One piece has to lead 275 A from a cable lug through the plastic floor of a switch to a moving contact. Datum: the lug's seat, z = 0, positive towards the contact.

1. Cable side: M10 x 1.5 thread for a lug up to 5 mm thick, a 2.2 mm lock washer and an 8.4 mm nut. A cover lies at z = −21.2 mm.
2. The nut is tightened to 12.5 N·m. The stud must neither turn nor move in the plastic, and the plastic must not carry the clamping force.
3. The plastic reaches from z = 0.5 to 8.8 mm. The contact face must stand 2 mm above it.
4. A flat copper bridge 12.7 mm wide lands there with 30 N.
5. Current density at most 3.5 A/mm²; damp, salty air.
6. 200,000 a year.

Copper ETP carries the current, and tin protects it from salt air. Turned from 18 mm hexagon bar, more than half of the copper would become chips. At 200,000 a year I have the blank cold headed and the thread rolled. Only the contact face and the neck are turned.

A hexagon 18 mm across flats and 6 mm high does two jobs. Its underside seats the lug, so the clamping force stays in copper. Its flats hold the nut's torque in the plastic. Behind it a neck, 10.2 mm across and 1.6 mm wide, lets plastic lock the stud lengthwise. The neck has 82 mm², or 3.4 A/mm².

The 11.5 mm head ends at z = 10.8 mm, 2 mm above the plastic, and is narrower than the bridge, which covers its width. The threaded end is 19.5 mm long. Lug, washer and nut take 15.6 mm of it, and 1.7 mm remains to the cover.

CAD program (OpenSCAD, mm):

```openscad
// Terminal stud. Terminal whose head is the fixed contact; z = 0 is the cable lug's seat

$fn = 96;

STUD_D = 10;
STUD_L = 19.5;
STUD_TIP = 0.9;
HEX_AF = 18;
HEX_H = 6;
GROOVE_D = 10.2;
GROOVE_W = 1.6;
HEAD_D = 11.5;
HEAD_H = 3.2;
HEAD_EDGE = 0.2;
STUD_TOP = HEX_H + GROOVE_W + HEAD_H;

// Stud, groove and head; the step from stud to groove lies inside the hexagon
module turned_body() {
    rotate_extrude()
        polygon([
            [0, -STUD_L],
            [STUD_D / 2 - STUD_TIP, -STUD_L],
            [STUD_D / 2, -STUD_L + STUD_TIP],
            [STUD_D / 2, HEX_H / 2],
            [GROOVE_D / 2, HEX_H / 2],
            [GROOVE_D / 2, STUD_TOP - HEAD_H],
            [HEAD_D / 2, STUD_TOP - HEAD_H],
            [HEAD_D / 2, STUD_TOP - HEAD_EDGE],
            [HEAD_D / 2 - HEAD_EDGE, STUD_TOP],
            [0, STUD_TOP]
        ]);
}

module hexagon() {
    cylinder(h = HEX_H, r = HEX_AF / 2 / cos(30), $fn = 6);
}

union() {
    turned_body();
    hexagon();
}
```
